The left front corner of a toy coupe: half the hood, the headlamp fender and half the bumper, folding away with its grille frame.

Datum, in mm: x from the centre plane, y rearward from 44.6 behind the front axle, z from the ground.

- Right half: meets it at x 0.
- Cabin tongue, in the hood, front underside z 21.4: tip at y −44.1, edge 8.8 out at −40.4, 12.3 at −25.5.
- Door: starts at y −44.25.
- Wheel: 19.6 diameter, x 22.4 to 27.4, axle at y −44.6, z 9.8.
- Grille frame: a level ear, top at z 10.5, with a 2.2 hole at x 15.3, y −39.5; and a boss ending at x 17.45 with a 1.65 pilot at y −50.2, z 9.8. The grille's top edge is at z 15.05 on the centre plane and falls to 14.2 at x 17.3. The frame also has a 5 diameter boss on the axle's line, out to x 22.2; an arm at x 11.15 to 13.25, its top level at z 14.4 from y −55.6 to −49, for a rest under the hood; a shield on the centre plane, 4.6 out, that rises into the band to z 17.1; and a hook under the lip, 3.5 out, top at z 4.6.

Loads are a 10 N knock on the lamp and 20 N down from the tongue's tip. 100,000 a year, in body colour.

A glossy, crowned shell with lamp relief is work for injection moulding, and ABS takes the knocks. The hood is at least 1.3 mm thick and the fender about 1.4 mm.

The fender hangs far out from the hood, so a knock on the lamp would bend it at its root. The wheel well's inner wall, about 1.8 mm thick, therefore ties fender, hood, grille band and lower lip together. It bears on the frame's boss, and a screw through it pulls it tight. The screw's head sits in a spot face behind the wheel.

A second screw comes up through the ear into a boss under the hood. A rib behind that boss stiffens the hood's narrow rear tip.

The tongue's front lands on a small seat 0.15 mm below it, so its load does not rest on the hood's edge. The hood keeps 0.25 mm from the tongue, and 0.15 mm from the centre plane. The side features need two slides.

The part in CadQuery (millimetres):

```python
"""Nose left."""

import math
import cadquery as cq
from cadquery import Edge, Solid, Vector, Wire

WALL = 1.4
DRAFT, CORE_DRAFT = 1.0, 0.6
GAP = 0.25  # between panels
SPLIT = 0.15  # half of the centre seam
PLAY = 0.15  # between the seat and the tongue
SCREW_PILOT = 1.6
SCREW_FREE = 2.2
SCREW_SEAT = 4.2
BOSS_D = 4.4
WHEEL_D = 19.6
AXLE_Z = WHEEL_D / 2
FRONT_AXLE = -44.6
ARCH_R = 11.2
NOSE_PIVOT = (-33.0, 4.7)
EYE_R = 2.3
TONGUE = [(0, -44.1), (8.8, -40.4), (12.3, -25.5), (13.2, -22.2), (13.2, -19), (0, -19)]  # plan
TONGUE_TOP = [(-46, 22.9, 21.7), (-37, 24.3, 22.9), (-28, 25.1, 24.5), (-19, 25.4, 25.0)]  # y, height at the centre, height 18 out
TONGUE_T = 1.9
HOOD_EDGE, HOOD_T = 17.55, 1.3
HOOD_TOP = [(-58, 20.3, 18.7), (-45.5, 21.5, 20.6), (-33, 22.5, 22.3), (-20.5, 23.6, 23.8)]
HOOD_RAISED = [(-58, 20.45, 18.8), (-45.5, 21.8, 21.0), (-33, 23.3, 23.0), (-20.5, 24.3, 24.4)]
HOOD_FRONT, NOSE_SWEEP, NOSE_DROP = -55.2, 4.0, 0.85  # at the centre; how far the nose curves back and down at the hood's edge
HOOD_REAR = [(HOOD_EDGE, -21.4), (13.5, -22.7)]
HOOD_PANEL = [(-1, -57), (7.6, -57), (11.1, -35), (18.5, -30), (18.5, -20), (-1, -20)]
HOOD_LOUVRE = [(12, -26.2), (17.2, -25.0), (17.2, -23.4), (12, -24.5)]
HOOD_BADGE = [(-1, -46.0), (3.6, -45.9), (4.7, -41), (-1, -41)]
RELIEF = 0.35
BAND_FOOT, BAND_REAR = 15.2, -56.8
BAND = [(HOOD_FRONT + 0.2, 20.95), (-58.7, 20.3), (-60.2, 17.7), (-59.8, BAND_FOOT + 0.4), (-58.4, BAND_FOOT + 0.05), (BAND_REAR, BAND_FOOT), (BAND_REAR + 0.1, 18.2), (HOOD_FRONT + 0.2, 19.1)]
HOOD_SCREW, HOOD_REST = (15.3, -39.5), (11.3, 13.1, -52.2, -50.8)  # the rest stands on the grille's arm
HOOD_RIB = [(-38, 17.4), (-24, 22.0), (-24, 22.7), (-38, 21.0)]  # stiffens the hood's tip
TONGUE_SEAT, TONGUE_SEAT_Z = [(SPLIT, -45.6), (6, -43.2), (6, -40.2), (SPLIT, -42.6)], 19.8  # carries the cabin's front
FENDER_SEAM, LAMP_TOP, LAMP_LOW, FENDER_PARTING, FENDER_FOOT = -44.5, 14.2, 11.7, 11.9, 6.4
FENDER_HUB, FENDER_IN = (FENDER_SEAM, 14.1), [(17.55, 3), (17.95, 28)]  # what its sections fan about; its inner face (x, z)
FENDER = [(1, 7.5, (22.8, 12.5), (26.4, 7.4)), (23, 8.1, (22.8, 12.8), (26.5, 7.5)), (45, 9.7, (22.8, 13.9), (26.5, 8.2)),
          (67.5, 12.4, (22.8, 16.2), (26.3, 9.8)), (90, 15.9, (22.9, 19.8), (25.8, 12.3))]  # angle, radius of the inner edge, (x, radius) of crest and arch
FENDER_PLAN = [(17.2, -51.4), (17.2, -60.5), (22.9, -64.3, 0.8), (25.9, -57.0), (26.0, -51.4)]
FENDER_ROOM = [(19.2, -45.7), (19.2, -59.8), (22.3, -61.9), (24.4, -56.6), (25.2, -45.7)]
LAMP = [(17.2, -59.5), (17.2, -60.7), (22.9, -64.6, 0.6), (26.1, -57.2), (24.8, -57.2)]
LAMP_GROOVE = (0.4, 0.2)  # width and depth, above and below the lamp
FENDER_SKIRT = [(-66, 8.6), (-63.2, FENDER_FOOT + 0.05, 2), (-60.5, FENDER_FOOT + 0.05, 1), (-59.6, 7.2, 0.5), (-56.9, 7.3, 1), (-55.4, 8.6), (-55.4, 2), (-66, 2)]  # lower edge of its outer wall
FENDER_SKID = [(17.2, -60.1), (20.3, -62.1, 0.5), (21.0, -60.9), (19.4, -59.7), (19.4, -52), (17.2, -52)]  # where the fender comes down on the lip
LIP = [(SPLIT, -60.9, 0.6), (10.8, -60.2), (11.3, -59.6), (19.0, -59.6), (19.0, -53.4), (17.9, -53.1), (9, -56.15), (SPLIT, -57.2)]
LIP_Z, LIP_FALL, LIP_EDGE = (4.7, 6.1), 0.15, 0.4  # its top falls toward the front edge
WELL_WALL = [(-54.2, LIP_Z[0]), (-47.4, LIP_Z[0] + 0.1, 1), (-47.25, 12.4, 2.4), (-44.85, 12.5), (-44.75, 20.1), (-52, 19.3), (-54.1, 18.2)]
WELL_WALL_X, FENDER_SCREW, FENDER_SEAT = (17.4, 19.7), (-50.2, AXLE_Z), 19.2
SHIELD = [(2.0, 16.6), (4.1, 15.0), (4.1, 11.8), (2.0, 7.7)]
SHIELD_PLINTH = (0.5, 0.9)
EAR_Z = (AXLE_Z - WALL / 2, AXLE_Z + WALL / 2)
ARM = [(-55.6, 6.4), (-55.6, 14.4), (-48.5, 14.4, 2), (-42.2, EAR_Z[1], 1), (-37.3, EAR_Z[1], 0.5), (-37.2, NOSE_PIVOT[1] + EYE_R, 0.4), (NOSE_PIVOT[0] + EYE_R, NOSE_PIVOT[1] + EYE_R, EYE_R),
       (NOSE_PIVOT[0] + EYE_R, NOSE_PIVOT[1] - EYE_R, EYE_R), (-42, NOSE_PIVOT[1] - EYE_R, 3), (-50, 6.4, 3)]
XY, YZ = cq.Plane.named("XY"), cq.Plane.named("YZ")
XZ = cq.Plane.named("XZ")  # its offsets run toward the nose


def both(half):
    """A half outline (x, ...) with its mirror image."""
    return [*half, *((-p[0], *p[1:]) for p in reversed(half) if p[0])]


def rect(u0, u1, v0, v1):
    return [(u0, v0), (u1, v0), (u1, v1), (u0, v1)]


def inset(points, by):
    """The outline with each side moved inward; by is one distance or one for each side. Corner radii follow."""
    n = len(points)
    by = by if isinstance(by, (list, tuple)) else [by] * n
    ps = [Vector(*p[:2]) for p in points]
    turn = math.copysign(1, sum(a.cross(b).z for a, b in zip(ps, ps[1:] + ps[:1])))
    normals = [Vector(0, 0, turn).cross(b - a).normalized() for a, b in zip(ps, ps[1:] + ps[:1])]
    out = []
    for k, p in enumerate(ps):
        a, b, det = normals[k - 1], normals[k], normals[k - 1].cross(normals[k]).z
        if abs(det) < 1e-6:
            q = p + b * by[k]
        else:
            q = p + Vector((by[k - 1] * b.y - by[k] * a.y) / det, (by[k] * a.x - by[k - 1] * b.x) / det)
        r = points[k][2] if len(points[k]) > 2 else 0
        out.append((q.x, q.y, max(r - by[k] * math.copysign(1, det * turn), 0.05) if r else 0))
    return out


def outline(corners, radii=None, blends=None):
    """A closed wire whose corners are rounded by radii, or blended over a length each way."""
    edges, ends, n = [], [], len(corners)
    for k, p in enumerate(corners):
        a, b = corners[k - 1] - p, corners[(k + 1) % n] - p
        u, v, half = a.normalized(), b.normalized(), a.getAngle(b) / 2
        if radii and radii[k]:
            back = radii[k] / math.tan(half)
            top = p + (u + v).normalized() * (radii[k] / math.sin(half) - radii[k])
            ends.append((p + u * back, p + v * back, Edge.makeThreePointArc(p + u * back, top, p + v * back)))
        elif blends and blends[k]:
            start, end = p + u * min(blends[k], 0.48 * a.Length), p + v * min(blends[k], 0.48 * b.Length)
            ends.append((start, end, Edge.makeBezier([start, p, end])))
        else:
            ends.append((p, p, None))
    for (_, end, corner), (start, _, _) in zip(ends, ends[1:] + ends[:1]):
        if corner is not None:
            edges.append(corner)
        if (start - end).Length > 1e-5:
            edges.append(Edge.makeLine(end, start))
    return Wire.assembleEdges(edges)


def flat(plane, points, at=0):
    """The outline (u, v, radius) as a wire on that plane."""
    return outline([plane.toWorldCoords((*p[:2], at)) for p in points], [p[2] if len(p) > 2 else 0 for p in points])


def loft(wires, ruled=False):
    return cq.Workplane(obj=Solid.makeLoft(wires, ruled))


def prism(plane, points, start, end, draft=DRAFT):
    """The outline drawn from start to end along the plane's normal, narrowing by the draft."""
    if not draft:
        return cq.Workplane(obj=Solid.extrudeLinear(flat(plane, points, start), [], plane.zDir * (end - start)))
    return loft([flat(plane, points, start), flat(plane, inset(points, abs(end - start) * math.tan(math.radians(draft))), end)], ruled=True)


def parted(plane, points, low, parting, high, draft=DRAFT):
    """The outline drawn both ways from the mould's parting, with draft."""
    slope = math.tan(math.radians(draft))
    return loft([flat(plane, inset(points, abs(at - parting) * slope), at) for at in (low, parting, high)], ruled=True)


def rod(plane, at, d, start, end, draft=DRAFT):
    """A boss or a core pin of diameter d at start, narrowing to its end."""
    base, way = plane.toWorldCoords((*at, start)), plane.zDir * math.copysign(1, end - start)
    long = abs(end - start)
    if not draft:
        return cq.Workplane(obj=Solid.makeCylinder(d / 2, long, base, way))
    return cq.Workplane(obj=Solid.makeCone(d / 2, d / 2 - long * math.tan(math.radians(draft)), long, base, way))


def skin(axis, rows, blends=None, ruled=False):
    """A loft along "x" or "y" through rows (station, section)."""
    spot = (lambda s, p: Vector(s, p[0], p[1])) if axis == "x" else (lambda s, p: Vector(p[0], s, p[1]))
    return loft([outline([spot(s, p) for p in section], blends=blends) for s, section in rows], ruled)


def crown(rows, lift=0.0, floor=0.0):
    """All that lies under a crowned panel; rows are (y, height at the centre, height 18 out)."""
    wires = []
    for y, mid, edge in rows:
        a, b = Vector(-18, y, edge + lift), Vector(18, y, edge + lift)
        feet = [b, Vector(18, y, floor), Vector(-18, y, floor), a]
        top = Edge.makeBezier([a, Vector(0, y, 2 * mid - edge + lift), b])
        wires.append(Wire.assembleEdges([top, *(Edge.makeLine(p, q) for p, q in zip(feet, feet[1:]))]))
    return loft(wires)


def sweep_at(x):
    return (x / HOOD_EDGE) ** 2


def hood_plan():
    """Round the cabin's tongue, along the fender and across the grille."""
    around, root = inset(both(TONGUE), -GAP), HOOD_EDGE + 0.4
    tip = around[0][1] + SPLIT * (around[1][1] - around[0][1]) / around[1][0]
    corners = [Vector(root, HOOD_FRONT + NOSE_SWEEP * sweep_at(root)), Vector(root, FENDER_SEAM - 0.2), Vector(HOOD_EDGE, FENDER_SEAM - 0.2),
               *(Vector(*q[:2]) for q in (*HOOD_REAR, around[2], around[1])), Vector(SPLIT, tip), Vector(SPLIT, HOOD_FRONT)]
    front = Edge.makeBezier([corners[-1], Vector(root / 2, HOOD_FRONT), corners[0]])
    return Wire.assembleEdges([front, *(Edge.makeLine(a, b) for a, b in zip(corners, corners[1:]))])


def fender_fan(depth=0.0):
    """The fender's blade over the wheel; with a depth, the surface so far inside."""
    wires = []
    for angle, inner, crest, arch in FENDER:
        way = Vector(0, -math.sin(math.radians(angle)), math.cos(math.radians(angle)))
        section = inset([(17, 3), (17, inner - 0.3), crest, arch, (arch[0] + 0.2, 3)], [0, depth, depth, depth, -1 if depth else 0])
        wires.append(outline([Vector(x, *FENDER_HUB) + way * r for x, r, _ in section], blends=[0, 0, 0.6, 0.4, 0]))
    return loft(wires)


def wheel_room():
    """What the fender leaves free for the grille's boss and for the wheel."""
    arch = [(FRONT_AXLE - ARCH_R - 0.3, 2), (FRONT_AXLE - ARCH_R, AXLE_Z + ARCH_R, ARCH_R - 0.3), (FENDER_SEAM + 2, AXLE_Z + ARCH_R), (FENDER_SEAM + 2, 2)]
    boss = prism(YZ, [(-51.6, 2), (-51.4, 19), (-43, 19.8), (-43, 2)], 16, 19.9, 0)
    return boss.union(prism(YZ, arch, 19.7, 30, 0))


def fender_room():
    lamp = prism(XY, rect(15, 30, -70, -40), 2, FENDER_HUB[1] + 0.05, 0)
    inside = fender_fan(WALL).union(lamp).union(rod(YZ, FENDER_HUB, 8, 15, 30, 0))
    return prism(XY, FENDER_ROOM, 3, 28).intersect(inside)


def fender_side():
    """All that lies outside the fender's inner face, which opens upward and toward the front."""
    return skin("y", [(y, [*((x + out, z) for x, z in FENDER_IN), (30, 28), (30, 3)]) for y, out in ((-70, 0.2), (-40, -0.1))], ruled=True)


def lip():
    front, rear, top = LIP[0][1] - 0.5, LIP[-1][1] + 5, LIP_Z[1]
    return (
        prism(XY, LIP, *LIP_Z)
        .intersect(prism(YZ, [(front, 0), (front, top - LIP_FALL), (rear, top - 0.01), (rear, 0)], -1, 25, 0))
        .faces(">Z")
        .edges()
        .filter(lambda e: e.Center().y < LIP[-1][1])
        .fillet(LIP_EDGE)
    )


def lamp_grooves():
    (wide, deep), front = LAMP_GROOVE, rect(16, 30, -70, LAMP[-1][1])
    body = prism(XY, inset(FENDER_PLAN, [-2, deep, deep, 0, 0]), 10, 16, 0)
    below = prism(XY, front, LAMP_LOW, LAMP_LOW - wide, 0)
    above = prism(XY, front, LAMP_TOP, LAMP_TOP + wide, 0)
    return below.union(above).cut(body)


def well_wall():
    return prism(YZ, WELL_WALL, 16, 21, 0).intersect(prism(XY, rect(*WELL_WALL_X, -55, -43), 20.5, 4, CORE_DRAFT))


def fender_screw_hole():
    """With a spot face for the screw's head."""
    head = cq.Workplane("YZ", origin=(FENDER_SEAT, *FENDER_SCREW)).circle(SCREW_SEAT / 2).extrude(1)
    shank = cq.Workplane("YZ", origin=(WELL_WALL_X[0], *FENDER_SCREW)).circle(SCREW_FREE / 2).extrude(FENDER_SEAT - WELL_WALL_X[0])
    return head.union(shank)


def fender():
    return (
        fender_fan()
        .union(parted(XY, FENDER_PLAN, FENDER_FOOT, FENDER_PARTING, FENDER_HUB[1] + 0.1, 2))
        .cut(lamp_grooves())
        .cut(prism(YZ, FENDER_SKIRT, 21.5, 30, 0))
        .union(parted(XY, LAMP, LAMP_LOW, FENDER_PARTING, LAMP_TOP, 2))
        .union(prism(XY, FENDER_SKID, FENDER_FOOT + 0.3, LIP_Z[0] + 0.4))
        .intersect(fender_side())
        .cut(wheel_room())
        .union(lip())
        .union(well_wall())
        .cut(fender_room())
        .cut(fender_screw_hole())
    )


def nose_rows(section, reach):
    """The section as it follows the curve of the nose; its upper part drops toward the fenders."""
    return [(x, [(y + NOSE_SWEEP * sweep_at(x), z - NOSE_DROP * sweep_at(x) * (z > 15)) for y, z in section]) for x in (-reach, 0, reach)]


def shield_notch():
    return prism(XZ, inset(both(SHIELD), -SHIELD_PLINTH[0] - GAP), -BAND_REAR - 0.6, 63, -1)


def band():
    """Half of the band over the grille, from the centre seam into the fender."""
    return (
        skin("x", nose_rows(BAND, HOOD_EDGE + 0.7), [0, 0.4, 0.3, 0.3, 0, 0, 0, 0])
        .intersect(parted(XY, rect(SPLIT - 0.01, 25, -65, -45), 13, BAND[2][1], 22, CORE_DRAFT))
        .cut(shield_notch())
    )


def make_nose_left():
    hood = crown(HOOD_TOP).union(prism(XY, HOOD_PANEL, 19.5, 26, 8).intersect(crown(HOOD_RAISED)))
    for plan, z in ((HOOD_LOUVRE, 23.2), (HOOD_BADGE, 21)):
        hood = hood.union(prism(XY, plan, z, 26, 8).intersect(crown(HOOD_RAISED, RELIEF)))
    hood = hood.cut(crown(HOOD_TOP, -HOOD_T, -1))
    hood = hood.intersect(cq.Workplane(obj=Solid.extrudeLinear(hood_plan(), [], Vector(0, 0, 30))))

    seat = prism(XY, TONGUE_SEAT, TONGUE_SEAT_Z, 23, 0).intersect(crown(TONGUE_TOP, -TONGUE_T - PLAY))
    rib = prism(YZ, HOOD_RIB, 14, 17, 0).intersect(
        prism(XY, rect(HOOD_SCREW[0] - 0.55, HOOD_SCREW[0] + 0.55, -39, -23), 23, 17, CORE_DRAFT)
    )
    return (
        hood.union(fender())
        .union(band())
        .union(seat)
        .union(prism(XY, rect(*HOOD_REST), 19.6, ARM[1][1] + 0.05))
        .union(rib)
        .union(rod(XY, HOOD_SCREW, BOSS_D, 21.0, EAR_Z[1]))
        .cut(rod(XY, HOOD_SCREW, SCREW_PILOT + 0.05, EAR_Z[1], 20, CORE_DRAFT))
    )


result = make_nose_left()
```
